This is the outline and drilling of an adapter board between a server's connector and an M.2 drive; the circuit is laid out separately. Datum: tray's middle and front face; x right, y rearwards, in mm.

- Tray: 31.75 between walls; faceplate's rear at y = 1. M1.6 screws at (12.4, 5.5), (−12.4, 6.7), (12.4, 99.4), (−12.4, 103.6).
- Connector: takes a tongue 18.4 wide and 1.57 thick, centred at x = 4.52, from y = 106.5 to 112.5; up to 31 N to mate.
- Drive: 22 wide, centred at x = −1.1, from y = 16.75 to 96.75, 2.5 above the board. Its underside needs air.
- Socket pegs: 1.0 at (−11.1, 95), 1.5 at (8.9, 95).
- Latch seat: M1.6 screw at (−1.1, 16.95); 1.2 pegs at (−4.8, 17.05) and (2.6, 17.05).

Lines must run from the rear to lamps at the front right. Quantity: 20,000 a year.

The connector fixes the thickness, so the whole board is 1.57 FR4, routed to shape. It is 31 wide, which leaves 0.375 to each wall, and starts at y = 1.4, just behind the faceplate.

The drive needs air below, yet both its ends need support from the same board. I cut the left side away from y = 26.5 to 90.5, in to x = 5. That bares 64 of the drive's 80 length and leaves a 10.5 rib for the lines to the front. The cut-out's inner corners have a radius of 2, which suits a router and avoids a sharp notch in the rib.

Screw holes are 1.9, so the board can shift 0.15 each way while its tongue is set in a jig. Peg holes are closer: 0.1 over the socket's pegs and 0.2 over the seat's. The tongue's tip is bevelled on both faces at 30° over 0.5, to lead it between the contacts.

CAD program (OpenSCAD, mm):

```openscad
// Board.

$fn = 96;
eps = 0.01;

BOARD_W = 31;
BOARD_T = 1.57;
BOARD_R = 0.5;
BOARD_Y = 1.4;
TIP = 112.5;
CARD_EDGE = 31.5 / 2; // SFF-TA-1006 places the tongue from the edge of its bare card
TONGUE_X = CARD_EDGE - 11.23;
TONGUE_W = 18.4;
TONGUE_L = 6;
BEVEL = 30; // lead-in for the bay's connector
BEVEL_L = 0.5;
CUTOUT_X = 5;
CUTOUT_YS = [26.5, 90.5];
CUTOUT_R = 2;
MOUNT_X = 12.4;
MOUNT_D = 1.9;
MOUNTS = [[MOUNT_X, 5.5], [-MOUNT_X, 6.7], [MOUNT_X, 99.4], [-MOUNT_X, 103.6]];
DRIVE_X = -1.1;
SOCKET_Y = 95;
DRIVE_L = 80;
DRIVE_STOP = 1.75;
SOCKET_PEGS = [[-10, 1.1], [10, 1.6]]; // x and hole
NOTCH_Y = SOCKET_Y + DRIVE_STOP - DRIVE_L;
PLAY = 0.1;
SEAT_SCREW_Y = 0.2;
SEAT_PEGS = [[-3.7, 0.3], [3.7, 0.3]];
SEAT_PEG_D = 1.2;
SEAT_MOUNT = [DRIVE_X, NOTCH_Y + SEAT_SCREW_Y];

module outline() {
    shoulder = TIP - TONGUE_L;
    translate([-BOARD_W / 2, BOARD_Y])
        square([BOARD_W, shoulder - BOARD_Y]);
    translate([TONGUE_X - TONGUE_W / 2, shoulder - 1])
        square([TONGUE_W, TONGUE_L + 1]);
}

// runs out past the board's left edge
module cutout() {
    left = -BOARD_W / 2 - 2 * CUTOUT_R;
    offset(r = CUTOUT_R) offset(delta = -CUTOUT_R)
        translate([left, CUTOUT_YS[0]])
            square([CUTOUT_X - left, CUTOUT_YS[1] - CUTOUT_YS[0]]);
}

module board_blank() {
    linear_extrude(BOARD_T)
        offset(r = BOARD_R) offset(delta = -BOARD_R)
            difference() {
                offset(r = -BOARD_R) offset(delta = BOARD_R) outline();
                cutout();
            }
}

module hole(at, d) {
    translate([at[0], at[1], -eps])
        cylinder(d = d, h = BOARD_T + 2 * eps);
}

// the tongue's lead-in
module lead_in() {
    drop = BEVEL_L * tan(BEVEL);
    over = eps * tan(BEVEL);
    rotate([90, 0, 90])
        linear_extrude(BOARD_W + 2 * eps, center = true)
            polygon([
                [TIP - BEVEL_L - eps, -over],
                [TIP + eps, -over],
                [TIP + eps, drop + over]
            ]);
}

difference() {
    board_blank();

    for (p = concat(MOUNTS, [SEAT_MOUNT]))
        hole(p, MOUNT_D);
    for (p = SOCKET_PEGS)
        hole([DRIVE_X + p[0], SOCKET_Y], p[1]);
    for (p = SEAT_PEGS)
        hole([DRIVE_X + p[0], NOTCH_Y + p[1]], SEAT_PEG_D + 2 * PLAY);

    lead_in();
    translate([0, 0, BOARD_T]) mirror([0, 0, 1]) lead_in();
}
```
